Design the mount that holds a push-pull hand valve beside the left grip of a steering fork. The fork arm is a 25 mm round tube; measured along it from the hub's axis, it is free from 40 to 172 mm and has upright M5 screws at 85 and 135 mm. The valve's axis runs parallel to the tube, 43 mm to one side and 16 mm above the tube's axis. Its G1/4 stud clamps a wall of up to 3 mm that stands 92 mm along the arm, and a 17 mm hexagon adapter, 22 mm long, follows behind that wall toward the hub. The operator may push or pull the valve with 100 N. The lifter works in wet workshops, and 200 are built a year.

The valve needs an upright wall out to one side, with free space behind it. I fold one piece of 3 mm S355 three times: down beside the tube, out to a shelf, and up into an ear with a 13.5 mm hole for the stud.

The drop is what makes room for the adapter. A shelf level with the main plate would lie right at the valve's axis. Dropped, its top is 19.5 mm below that axis, and the 17 mm hexagon passes over it.

The ear is 26 mm wide. A push of 100 N at 21 mm above the shelf's middle gives 2.1 N m, or 54 MPa in the 3 mm sheet. The main plate lies on the tube from 46 to 166 mm and takes both M5 screws in 5.5 mm holes. The bends have an inside radius of 3 mm, so a cold-forming grade is used. The plate is powder coated.

The model, in CadQuery:

```python
"""Valve plate. Carries the release valve beside the left hand, on a dropped tab with an ear.

x runs along the arm from the hub's axis, and the valve lies toward -y. z = 0 is the top of the tube, 12.5 above its axis.
"""

import cadquery as cq

CLEAR = {3: 3.4, 4: 4.5, 5: 5.5, 6: 6.6, 8: 9, 10: 11}  # ISO 273 holes
FORK_D = 25
FORK_SCREWS = (85, 135)
TRAY = (120, 68, 50)
TRAY_FROM = 46
RELEASE = (92, -43, 16)  # the valve's place along, beside and above the fork arm's axis
RELEASE_T = 3
RELEASE_EAR = 26

t, (along, beside, above) = RELEASE_T, RELEASE
edge, tab, drop, r = beside + 25, 30, 10, RELEASE_EAR / 2
middle, rise = along - 2 * t - 1 - tab / 2, above - FORK_D / 2

bend = edge - 1  # where the tab starts to bend down
wall = bend - t  # the inner face of the tab's wall
shelf = -drop - 3 * t  # the underside of the shelf
side = middle + tab / 2  # the side of the tab that carries the ear

plate = (
    cq.Workplane("XY")
    .box(TRAY[0], 13 - edge, t, centered=False)
    .edges("|Z")
    .fillet(5)
    .translate((TRAY_FROM, edge, 0))
    .pushPoints([(x, 0) for x in FORK_SCREWS])
    .circle(CLEAR[5] / 2)
    .cutBlind(t)
)

# The dropped tab, drawn from the side
dropped = (
    cq.Workplane("YZ", origin=(middle - tab / 2, 0, 0))
    .moveTo(edge, t)
    .lineTo(bend, t)
    .tangentArcPoint((wall - t, -t), relative=False)
    .lineTo(wall - t, -t - drop)
    .tangentArcPoint((wall - 2 * t, shelf + t), relative=False)
    .lineTo(beside - r, shelf + t)
    .lineTo(beside - r, shelf)
    .lineTo(wall - 2 * t, shelf)
    .tangentArcPoint((wall, -t - drop), relative=False)
    .lineTo(wall, -t)
    .tangentArcPoint((bend, 0), relative=False)
    .lineTo(edge, 0)
    .close()
    .extrude(tab)
)

# The bend from the shelf up to the ear
ear_bend = (
    cq.Workplane("XZ", origin=(0, beside + r, 0))
    .moveTo(side, shelf)
    .lineTo(side + 1, shelf)
    .tangentArcPoint((along, shelf + 2 * t), relative=False)
    .lineTo(along - t, shelf + 2 * t)
    .threePointArc(
        (side + 1 + t * 0.5**0.5, shelf + 2 * t - t * 0.5**0.5),
        (side + 1, shelf + t),
    )
    .lineTo(side, shelf + t)
    .close()
    .extrude(RELEASE_EAR)
)

ear = (
    cq.Workplane("YZ", origin=(along - t, 0, 0))
    .moveTo(beside - r, shelf + 2 * t)
    .lineTo(beside - r, rise)
    .threePointArc((beside, rise + r), (beside + r, rise))
    .lineTo(beside + r, shelf + 2 * t)
    .close()
    .moveTo(beside, rise)
    .circle(13.5 / 2)
    .extrude(t)
)

result = plate.union(dropped).union(ear_bend).union(ear)
```
